A robot's hull has two upright walls, and its lid and front deck meet end to end between them. Something must carry both edges, take the lid's screws and keep the walls apart.

Datum, mm: x rearward, y from the mid-plane, z up from the lid's top. The walls' inner faces are at y=±94.5. Both panels have their undersides at z=-1.5; the deck ends at x=-189.7 and the lid begins at x=-189. The lid's two M5 screws come down at x=-182, y=±65, and are undone often. Two M4 screws come through each wall at (x,z) = (-192,-26) and (-178.5,-26).

A charging socket's nut fills the space forward of x=-200, from the left wall inward. Allow for 100 N from the lid, spread along the edge. The hull is dry but not dustproof. 300 a year.

A bridge with two legs does all three jobs. I make it from 2 mm S235, cut and folded twice, then powder coated.

The top lies at z=-1.5 and runs from x=-199 to -171.5. That gives the deck 9.3 mm of support and the lid 17.5 mm, and stays at least 1 mm behind the socket's nut. With 100 N spread over the 189 mm span the moment is 100 x 189 / 8 = 2,360 N mm. The section of 27.5 x 2 mm has a modulus of 18.3 mm³, so the stress is 129 MPa, below the 235 MPa yield even if the legs give no help.

The legs reach down to z=-33, 7 mm below the wall screws. All six screws enter clinch nuts: M5 in 6.4 mm holes under the lid, M4 in 5.4 mm holes in the legs. They give full threads for screws that are undone often, and nobody has to hold a nut inside the hull.

CAD program (build123d, mm):

```python
"""Lid ledge."""

import math
from build123d import *

LEFT, RIGHT = -1, 1
SIDES = {LEFT: "left", RIGHT: "right"}
SHEET = 1.5
PLATE = 2
CLINCH = {3: (4.2, 6.3, 1.5), 4: (5.4, 7.9, 2), 5: (6.4, 8.7, 2)}  # self-clinching nuts: shank, body, height
HALF = 96  # outer face of a side wall
INSIDE = HALF - SHEET
LID_SCREW = (-182, 65)
LEDGE_X, LEDGE_DROP = (-199, -171.5), 33
LEDGE_SCREWS = [(-192, -26), (-178.5, -26)]


def polar(centre, radius, degrees):
    return centre[0] + radius * math.cos(math.radians(degrees)), centre[1] + radius * math.sin(math.radians(degrees))


def bearing_to(a, b):
    """The direction from a to b, in degrees."""
    return math.degrees(math.atan2(b[1] - a[1], b[0] - a[0]))


SIDE_VIEW = Plane.XZ  # sketches on it are extruded toward -y


def outline(corners, plane=Plane.XY):
    """A polygon; a third number rounds that corner."""
    with BuildSketch(plane) as sketch:
        area = sum(a[0] * b[1] - a[1] * b[0] for a, b in zip(corners, [*corners[1:], corners[0]]))
        Polygon(*[c[:2] for c in corners[::1 if area > 0 else -1]], align=None)
        for x, y, radius in (c for c in corners if len(c) == 3):
            fillet(sketch.vertices().sort_by_distance((x, y, 0))[0], radius)
    return sketch.sketch


def folded(points, t, plane):
    """The section of a bent sheet, which lies to the left of the points. Inside radii are one thickness."""
    ways = [bearing_to(a, b) for a, b in zip(points, points[1:])]
    near, far = [points[0]], [polar(points[0], t, ways[0] + 90)]
    for point, before, after in zip(points[1:], ways, ways[1:]):
        turn = (after - before + 180) % 360 - 180
        near.append((*point, 2 * t if turn > 0 else t))
        far.append((*polar(point, t / math.cos(math.radians(turn / 2)), before + turn / 2 + 90), t if turn > 0 else 2 * t))
    return outline([*near, points[-1], polar(points[-1], t, ways[-1] + 90), *far[::-1]], plane)


with BuildPart() as ledge:
    extrude(folded([(INSIDE, -LEDGE_DROP), (INSIDE, -SHEET), (-INSIDE, -SHEET), (-INSIDE, -LEDGE_DROP)], PLATE, Plane.YZ.offset(LEDGE_X[0])), LEDGE_X[1] - LEDGE_X[0])
    fillet(ledge.edges().filter_by(Axis.Y).group_by(Axis.Z)[0], 3)
    with Locations(*[(LID_SCREW[0], side * LID_SCREW[1], -SHEET) for side in SIDES]):
        Hole(CLINCH[5][0] / 2, PLATE)
    with BuildSketch(SIDE_VIEW):
        with Locations(*LEDGE_SCREWS):
            Circle(CLINCH[4][0] / 2)
    extrude(amount=HALF, both=True, mode=Mode.SUBTRACT)

result = ledge.part
```
